The moving conductor of one pole in a 600 A switch. It swings 45 degrees on a square bar and joins two pairs of sprung fingers.

Datum: the bar's axis; x toward the jaw, y toward the open side; the blade is at ON.
- Bar: 25 mm square, insulating, and drives the blade.
- Jaw fingers: 44 mm wide, centred at x = 85. They grip from y = 2 to 13; their flared mouth ends at y = 23.
- Hinge fingers: 44 mm wide, centred on y = 0, gripping from x = -37 to -48. They never let go.
- Both pairs are set for metal 6.35 mm thick.
- Contact must start and end at the outer end, beside an arc chute, away from the gripped faces.
- Open gap to the jaw: 20 mm or more.
- Room: 110 mm radius toward the jaw.
- Up to 3 A/mm². 1,200 a year.

Copper 6.35 mm thick is given by the fingers. An arm 38 mm wide then has 241 mm², or 2.5 A/mm².

The lower edge runs level to x = 60 and then slopes down 24 degrees to the tip at 107 mm radius. When the tip enters the grip, the start of the slope is still about 5 mm above it, so the arc strikes and breaks at the nose. At ON the nose lies below the gripped band, and its burnt edge carries no current. Both sides of the nose are bevelled 0.8 mm at 25 degrees to spread the fingers gently. Swung open, the blade clears the jaw by 25 mm.

The tail is a sector of 55 mm radius, 115 degrees wide, so the hinge fingers stay on metal through the whole swing.

The outline is laser-cut with a 25.2 mm square hole, which slides onto the bar. The nose is then bevelled, and the blade tumbled and silver plated for its sliding contacts.

CAD program (build123d, mm):

```python
"""Blade. As at ON. Its nose meets the jaw first and leaves it last, beside the arc chute, and then lies below the pads that carry the current.
Its tail never leaves the hinge fingers, which centre it on the bar; tail and tip slide in contact grease."""

from math import radians, tan
from build123d import *

BAR = 6.35
TAIL_R = 55
BLADE_R = 107
BLADE_W = 38
HEEL, NOSE, BEVEL, BEVEL_ANGLE = 60, 24, 0.8, 25  # where the blade's edge turns down to its nose, and by what angle
BLADE_SWING = 45
SQUARE = 25.2


def sector(r, start, end, corner=5):
    with BuildSketch() as fan:
        with BuildLine():
            rim = CenterArc((0, 0), r, start, end - start)
            Polyline(rim @ 1, (0, 0), rim @ 0)
        make_face()
        fillet(fan.vertices().sort_by_distance((0, 0, 0))[1:], corner)
    return fan.sketch


NOSE_EDGE = [Vector(HEEL, 0), Vector(HEEL, 0) + Vector(56, 0).rotate(Axis.Z, -NOSE)]


def blade_blank():
    heel, tip = NOSE_EDGE
    with BuildPart() as blank:
        with BuildSketch():
            Polygon((0, 0), heel, tip, (tip.X, BLADE_W), (0, BLADE_W), align=None)
            Circle(BLADE_R, mode=Mode.INTERSECT)
            Circle(BLADE_W)
            add(sector(TAIL_R, 145 - BLADE_SWING, 215))
            Rectangle(SQUARE, SQUARE, mode=Mode.SUBTRACT)
        extrude(amount=BAR / 2, both=True)
    return blank.part


heel, tip = NOSE_EDGE
land = BAR / 2 - BEVEL
with BuildPart() as piece:
    add(blade_blank())
    with BuildSketch(Plane(heel, Vector(0, 0, 1).cross(tip - heel), tip - heel)):
        for s in (1, -1):
            Polygon(*[(0, s * land), (4, s * (land + 4 * tan(radians(BEVEL_ANGLE)))), (0, s * BAR)][::s], align=None)
    extrude(amount=(tip - heel).length, mode=Mode.SUBTRACT)

result = piece.part
```
